- The middle of a small camera's case, between two end caps.
- Datum: lower end face, on the case's axis; x across, y front to back.
- Caps: trays 62 x 72 mm with 6 mm corners, 3 mm walls and pockets 4.5 mm deep. They meet the shell at 0 and 72 mm.
- Each cap is held by four M1.6 countersunk screws through its front and back walls, at x = ±16 mm and 2.5 mm beyond the shell's end face.
- Circuit board: 55.4 x 80.6 x 1.6 mm, upright, between y = 22.4 and 24 mm. It slides in from the top and reaches into both caps.
- Inside, a 38 mm square camera module stands on the axis.
- Someone may press on the top cap with 100 N.
- Visible and handled, indoors. 3,000 a year.

Everything inside runs along the axis, so one extruded section in 6063 aluminium does most of the work. It is 62 x 72 mm with a 3 mm wall to match the caps.

The section includes two pairs of lips that form 2 mm slots for the 1.6 mm board. The board has 0.3 mm of play at each edge and about 1.7 mm of hold. Four ribs, 6 mm wide and 3 mm high, stand at x = ±16 mm.

The length is sawn 8.6 mm over the 72 mm body. At each end the outer wall is then milled away for 4.3 mm, which leaves the ribs as tongues. They enter the caps with 0.2 mm to spare at the floor and 0.05 mm at the wall, so they locate the caps and take their screws. No separate brackets are needed.

Eight M1.6 holes are drilled and tapped through the tongues. The shell is anodised blue.

CAD program (CadQuery, mm):

```python
"""Camera shell."""

import cadquery as cq

PLAY = 0.05
CAMERA_W = 62
CAMERA_D = 72
CAMERA_R = 6
SHELL_L = 72
SHELL_WALL = 3
TONGUE_H = 4.3
TONGUE_W = 6
TONGUE_T = 3
CAP_SCREW_X = 16
CAP_SCREW_Z = 2.5
CAP_SCREW_D = 1.6
PCB_T = 1.6
PORT_BOARD_Y = 24


def camera_block(z, height, inset=0):
    return (
        cq.Workplane("XY", origin=(0, 0, z))
        .rect(CAMERA_W - 2 * inset, CAMERA_D - 2 * inset)
        .extrude(height)
        .edges("|Z")
        .fillet(CAMERA_R - inset)
    )


def camera_ring(z, height, outer, inner):
    return camera_block(z, height, outer).cut(camera_block(z, height, inner))


full_length = SHELL_L + 2 * TONGUE_H

# screw ribs
ribs = (
    cq.Workplane("XY", origin=(0, 0, -TONGUE_H))
    .rarray(2 * CAP_SCREW_X, CAMERA_D - 2 * SHELL_WALL - TONGUE_T + 1, 2, 2)
    .rect(TONGUE_W, TONGUE_T + 1)
    .extrude(full_length)
    .edges("|Z")
    .fillet(0.5)
)

# board slots
board_slots = (
    cq.Workplane("XY", origin=(0, PORT_BOARD_Y - PCB_T / 2, -TONGUE_H))
    .rarray(CAMERA_W - 2 * SHELL_WALL, PCB_T + 2.4, 2, 2)
    .rect(4, 2)
    .extrude(full_length)
    .edges("|Z")
    .fillet(0.5)
)

shell = camera_ring(-TONGUE_H, full_length, 0, SHELL_WALL).union(ribs).union(board_slots)

# the ribs stay as tongues for the caps
for z in (-TONGUE_H, SHELL_L):
    shell = shell.cut(camera_ring(z, TONGUE_H, -1, SHELL_WALL + PLAY))

cap_screws = (
    cq.Workplane("XZ")
    .pushPoints([(x, z) for x in (-CAP_SCREW_X, CAP_SCREW_X) for z in (-CAP_SCREW_Z, SHELL_L + CAP_SCREW_Z)])
    .circle(CAP_SCREW_D / 2)
    .extrude(CAMERA_D / 2, both=True)
)

result = shell.cut(cap_screws)
```
